- The larger part of a drone camera's ball housing. It protects the camera and guides its cooling air.
- Datum: ball centre, x along the line of sight, z up.
- The other part of the ball continues the same 75 mm sphere beyond the plane y = -19.5. It has a locating rim 58.7 across and 1.5 high, cut away 8 across round each screw to clear a boss. Its three M2 screws enter along y, 27.5 from the centre: above, below and behind.
- Camera: 30 square, from x = -17 to 9; lens 22 across, up to x = 26.
- Its fan, 25 square with a 23 bore, ends at x = -23 and draws air from behind.
- Glass window, 26 × 1.5, in front of the lens, bonded.
- The ball tilts and rolls, so it should be light. Dry weather.
- 60 a year.

A thin sphere with ducts and bosses inside would need a costly mould, so at 60 a year I sinter it from PA12. The wall is 2 mm, since the ball has to be light.

The front is cut flat at x = 34 and is 3.5 mm thick there. It holds a seat 26.4 mm across and 1.5 mm deep, so the glass lies flush on a ledge round a 22 mm opening.

Behind, five slots let air in. A collar of 23 mm bore leads it to the fan, so that little warm air from inside the ball is drawn in again; it stops 1 mm short of the fan. Four slots below, each 20 × 2.6 mm, let it out.

Three 7 mm bosses take brass M2 inserts, because threads cut in nylon wear when the ball is opened for service.

CAD program (build123d, mm):

```python
"""Ball shell."""

import math
from build123d import *

BALL_D = 75
BALL_WALL = 2
BALL_SPLIT = -19.5
BALL_FRONT = 34
BALL_SCREWS = 27.5
WINDOW_D, WINDOW_T = 26, 1.5
CAMERA_W = 30
CAMERA_BACK = -17
CAMERA_FAN = (25, 25, 6)
CAMERA_FAN_BORE = 23
BALL_SLOT_W, BALL_SLOT_PITCH, BALL_OUTLET_L = 2.6, 4.2, 20
CUT = Mode.SUBTRACT
ON = (Align.CENTER, Align.CENTER, Align.MIN)


def sin(a):
    return math.sin(math.radians(a))


def cos(a):
    return math.cos(math.radians(a))


def turned(a, x, y=0):
    """The point x, y turned by a about the origin."""
    return x * cos(a) - y * sin(a), x * sin(a) + y * cos(a)


def block(x0, x1, y0, y1, z0, z1, mode=Mode.ADD):
    with Locations(((x0 + x1) / 2, (y0 + y1) / 2, (z0 + z1) / 2)):
        Box(abs(x1 - x0), abs(y1 - y0), abs(z1 - z0), mode=mode)


def rod(d, start, end, mode=Mode.ADD):
    way = Vector(end) - Vector(start)
    with Locations(Plane(start, z_dir=way)):
        Cylinder(d / 2, way.length, align=ON, mode=mode)


BALL_SPOTS = [turned(a, BALL_SCREWS) for a in (90, 180, 270)]  # x and z

r, inner, rim = BALL_D / 2, BALL_D / 2 - BALL_WALL, WINDOW_D / 2
with BuildPart() as p:
    with BuildSketch():
        Circle(r)
        with BuildSketch(mode=CUT):
            Circle(inner)
            with Locations((BALL_FRONT - 3.5, 0)):
                Rectangle(r, 2 * r, align=(Align.MIN, Align.CENTER), mode=CUT)
        with Locations((BALL_FRONT, 0)):
            Rectangle(r, 2 * r, align=(Align.MIN, Align.CENTER), mode=CUT)
            Rectangle(2 * WINDOW_T, 2 * rim + 0.4, mode=CUT)  # the window's seat
            Rectangle(10, 2 * rim - 4, mode=CUT)
        split(bisect_by=Plane.XZ, keep=Keep.TOP)
    revolve(axis=Axis.X)
    block(-r - 1, r, -r - 1, BALL_SPLIT, -r - 1, r + 1, CUT)
    collar = CAMERA_BACK - CAMERA_FAN[2] - 1
    with BuildSketch(Plane.YZ.offset(collar)):  # leads the air from the inlet to the camera's fan
        Circle(CAMERA_FAN_BORE / 2 + 1.5)
        Circle(CAMERA_FAN_BORE / 2, mode=CUT)
    extrude(amount=-inner + 1 - collar)
    with BuildSketch(Plane.YZ.offset(collar)):  # inlet behind
        with GridLocations(0, BALL_SLOT_PITCH, 1, 5):
            Rectangle(CAMERA_FAN_BORE, BALL_SLOT_W)
        Circle(CAMERA_FAN_BORE / 2 - 0.3, mode=Mode.INTERSECT)
    extrude(amount=-r, mode=CUT)
    with BuildSketch(Plane.XY.offset(-CAMERA_W)):  # outlet below
        with GridLocations(BALL_SLOT_PITCH, 0, 4, 1):
            SlotOverall(BALL_OUTLET_L, BALL_SLOT_W, rotation=90)
    extrude(amount=-r, mode=CUT)
    for x, z in BALL_SPOTS:
        rod(7, (x, BALL_SPLIT, z), (x, BALL_SPLIT + 6, z))
        rod(3, (x, BALL_SPLIT, z), (x, BALL_SPLIT + 5, z), CUT)

result = p.part
```
